Backbone of a bag gripper, one on each side. Positions run along the rail from its middle.

- Above: a spacer bar 30 mm wide, from −110 to 110 mm, with M6 screws at ±70 and ±95.
- Below, 60 mm lower: two linear guides, 240 long, centred at ±210, with M4 screws every 60 mm.
- Ends: on one side only, plates at ±420 mm hold the jaw-setting screw. Each is fixed by two M8, 30 mm apart one above the other.
- Hoses and brackets also need fixing points, some of them found only at assembly.
- Load: 800 N down at each guide, up to 250 mm from the middle.
- Low mass, dusty air.
- 300 a year.

So many fixing points, some not yet known, speak for a slotted aluminium profile: nuts slide to their places and nothing is drilled along the length. A standard 30 x 60 section in 6063-T6 fits the spacer's width and the height between the neighbours. It stands on edge, where it is stiffest.

The load pulls the rail down from the spacer, so each half is a cantilever from the outer M6 screw, 250 − 95 = 155 mm long. 800 N make 124 N m there, and with a section modulus of about 8,800 mm³ the stress is 14 MPa.

The profile is sawn to 840 mm to meet both end plates. Its two round cores lie 30 mm apart, so they are tapped M8, 20 mm deep, at each end and take the plates' screws. Anodising protects it from wear and dust.

The part in CadQuery (millimetres):

```python
"""Gripper rail. z runs along it from one end, so its middle is at z = 420; y is up."""

import cadquery as cq

PROFILE = 30
PROFILE_LONG = 840
CORE = 6.8
SLOT = [(4.1, 0), (4.1, 2.2), (8.25, 2.2), (8.25, 5), (4.25, 9)]  # half width, depth
CORE_HOLES = [(0, -PROFILE / 2), (0, PROFILE / 2)]
DEEP = {"core": 20}


def profile_outlines():
    """The extrusion's outside with its six slots, then its middle chamber."""
    half, slot = PROFILE / 2, [(-w, d) for w, d in SLOT] + SLOT[::-1]
    side = [(half, -PROFILE)] + [(half - d, mid + w) for mid in (-half, half) for w, d in slot] + [(half, PROFILE)] + [(-w, PROFILE - d) for w, d in slot]
    chamber = [(4, -7), (7.5, -4.5), (12.5, -4.5), (12.5, 4.5), (7.5, 4.5), (4, 7)]
    return [side + [(-x, -y) for x, y in side], chamber + [(-x, -y) for x, y in chamber]]


def bored(z, d, depth):
    return cq.Workplane("XY", origin=(0, 0, z)).pushPoints(CORE_HOLES).circle(d / 2).extrude(depth)


outside, chamber = profile_outlines()
rail = (
    cq.Workplane("XY")
    .polyline(outside).close()
    .polyline(chamber).close()
    .pushPoints(CORE_HOLES).polygon(12, CORE)
    .extrude(PROFILE_LONG)
    .cut(bored(0, 8, DEEP["core"]))
    .cut(bored(PROFILE_LONG, 8, -DEEP["core"]))
)

result = rail
```
